- 40 a year. The block tilts a water monitor's nozzle from −10 to 80°, and leads the water from a fixed hollow shaft into it.
- Datum: tilt axis (x), where the nozzle's axis crosses it; nozzle toward −y, z up.
- Shaft: 60 across, right through along x. Bearings 60 × 78 × 10, outer faces at x = ±47. O-rings 55 × 3 at x = ±31, 61.3 across before they enter. The shaft comes in from +x, and water leaves it between the seals.
- Nozzle: bore 50, face at y = −62, O-ring 60 × 3, four M6 on an 80 circle at 45°.
- Motor bracket: two M6 on the −x face, at y = −52, z = ±38.
- Hood: four M6 on top, z = 48, at x = ±22, y = −30 and 36.
- Actuator: two M5 below, z = −48, at x = ±9, y = −52.
- Load: 16 bar; 2,000 N of thrust along the nozzle.

Five neighbours meet here, round two crossed bores under pressure. I mill it from one block of 6061-T6, 94 × 110 × 96, since a weldment would need every face machined anyway. Hard anodising protects the seal bores.

The bearing seats are 77.98 across and 10 deep, with 9 mm of wall above and below. The thrust gives each bearing 1 kN. Between them the seal bore is 60.15, and each end opens with a ramp of 30°, so that the O-rings aren't cut.

The risk is the far O-ring, which has to cross the edge of the 50 mm water bore. So the middle is opened to 62.2 over 51 mm: the ring passes untouched, and a second ramp leads it back in before its seat at x = −31.

The nozzle's face has a recess 66 across and 2.3 deep for its O-ring. At 16 bar its four screws carry 5.5 / 4 = 1.4 kN each, in 14 mm of thread.

The part in build123d (millimetres):

```python
"""Barrel block. Turns on the trunnion; the origin is on the tilt axis."""

import math
from build123d import *

X, Y, Z = Vector(1, 0, 0), Vector(0, 1, 0), Vector(0, 0, 1)
SIDES = (-1, 1)
SEAT_GRIP = 0.02  # interference of a bearing in its N7 seat
SWIVEL_BEARING, WATER_BORE = (60, 78, 10), 50  # 6812-2RS
BARREL_X = 47
BARREL_R = 48
BARREL_FRONT = 62
NOZZLE_PCD = 80
TILT_SPACERS = ((-52, 38), (-52, -38))
PITCH = {4: 0.7, 5: 0.8, 6: 1, 8: 1.25, 10: 1.5, 12: 1.75}
CORE = {4: 3.3, 5: 4.2, 6: 5, 8: 6.8, 10: 8.5, 12: 10.2}


def facing(at, way, across=None):
    """The place at a point, with its z along way and its x along across."""
    return Location(Plane(tuple(at), x_dir=across, z_dir=way))


def polar(r, degrees):
    return r * math.cos(math.radians(degrees)), r * math.sin(math.radians(degrees))


def circle_of(d, count, first=0):
    return [polar(d / 2, first + 360 * k / count) for k in range(count)]


def both_sides(half):
    """A whole outline from its half at positive x."""
    return [*half, *((-p[0], *p[1:]) for p in reversed(half))]


def rounded(face, corners):
    for at, r in corners:
        face = face.fillet_2d(r, [face.vertices().sort_by_distance(at)[0]])
    return face


def outline(points, plane=Plane.XY):
    """A face through (u, v) or (u, v, corner radius)."""
    face = rounded(Face(Wire.make_polygon([p[:2] for p in points])), [(p[:2], p[2]) for p in points if len(p) > 2])
    return plane * (face if face.normal_at().Z > 0 else -face)


def rod(a, b, d):
    a, b = Vector(a), Vector(b)
    return Solid.make_cylinder(d / 2, (b - a).length, Plane(a, z_dir=b - a))


def block(x0, x1, y0, y1, z0, z1):
    return Solid.make_box(abs(x1 - x0), abs(y1 - y0), abs(z1 - z0), Plane((min(x0, x1), min(y0, y1), min(z0, z1))))


def cut(*solids):
    add(list(solids), mode=Mode.SUBTRACT)


def holes(points, way, d, depth=20):
    """Holes through a wall, reaching depth to each side of their points."""
    cut(*(rod(Vector(p) - way * depth, Vector(p) + way * depth, d) for p in points))


def tapped(points, way, d, depth):
    """Blind threads that open toward way, with the core hole and the drill's point below them."""
    core, bottom = CORE[d] / 2, depth + 2 * PITCH[d]
    hole = Solid.revolve(outline([(0, 0), (d / 2, 0), (d / 2, -depth), (core, -depth), (core, -bottom), (0, -bottom - 0.6 * core)], Plane.XZ), 360, Axis.Z)
    cut(*(facing(p, way) * hole for p in points))


FACE_SEAL = (66, 2.3)  # the recess for an O-ring 60 x 3
SEAT_R = (SWIVEL_BEARING[1] - SEAT_GRIP) / 2
RING_W = SWIVEL_BEARING[2]
SEAL_BORE = SWIVEL_BEARING[0] + 0.15
CLIP_ROOM = 73
SHOULDER_BORE = CLIP_ROOM - 2
LEAD_IN, SEAL_RAMP = (0.5, 45), (2, 30)  # length and angle; a ramp's mouth is 1 wider than the O-ring that enters it


def bore(at, way, d, depth, lead_in=LEAD_IN):
    """A seat that opens toward way."""
    length, angle = lead_in
    mouth = d / 2 + length * math.tan(math.radians(angle))
    cut(facing(at, way) * Solid.revolve(outline([(0, 0), (mouth, 0), (d / 2, -length), (d / 2, -depth), (0, -depth)], Plane.XZ), 360, Axis.Z))


BARREL_RELIEF = RING_W + 1
GALLERY_D, GALLERY_X, GALLERY_RAMP = 62.2, WATER_BORE / 2 + 0.5, 30  # the far O-ring passes the water bore's edge untouched, and a ramp leads it back in
NOZZLE_HOLES, HOOD_HOLES, SLIDE_HOLES = circle_of(NOZZLE_PCD, 4, 45), [(s * 22, y) for s in SIDES for y in (-30, 36)], [(s * 9, -52) for s in SIDES]

with BuildPart() as barrel:
    add(block(-BARREL_X, BARREL_X, -BARREL_FRONT, BARREL_R, -BARREL_R, BARREL_R))
    for s in SIDES:
        bore(X * s * BARREL_X, X * s, 2 * SEAT_R, RING_W)
        holes([X * s * BARREL_X], X, SHOULDER_BORE, BARREL_RELIEF)
        bore(X * s * (BARREL_X - BARREL_RELIEF), X * s, SEAL_BORE, BARREL_X, SEAL_RAMP)
    ramp = GALLERY_X + (GALLERY_D - SEAL_BORE) / 2 / math.tan(math.radians(GALLERY_RAMP))
    revolve(outline(both_sides([(ramp, 0), (ramp, SEAL_BORE / 2), (GALLERY_X, GALLERY_D / 2)])), Axis.X, mode=Mode.SUBTRACT)
    cut(rod((0, 0, 0), (0, -BARREL_FRONT, 0), WATER_BORE), rod((0, FACE_SEAL[1] - BARREL_FRONT, 0), (0, -BARREL_FRONT, 0), FACE_SEAL[0]))
    tapped([(u, -BARREL_FRONT, v) for u, v in NOZZLE_HOLES], -Y, 6, 14)
    tapped([(-BARREL_X, y, z) for y, z in TILT_SPACERS], -X, 6, 12)
    tapped([(x, y, BARREL_R) for x, y in HOOD_HOLES], Z, 6, 13)
    tapped([(x, y, -BARREL_R) for x, y in SLIDE_HOLES], -Z, 5, 10)

result = barrel.part
```
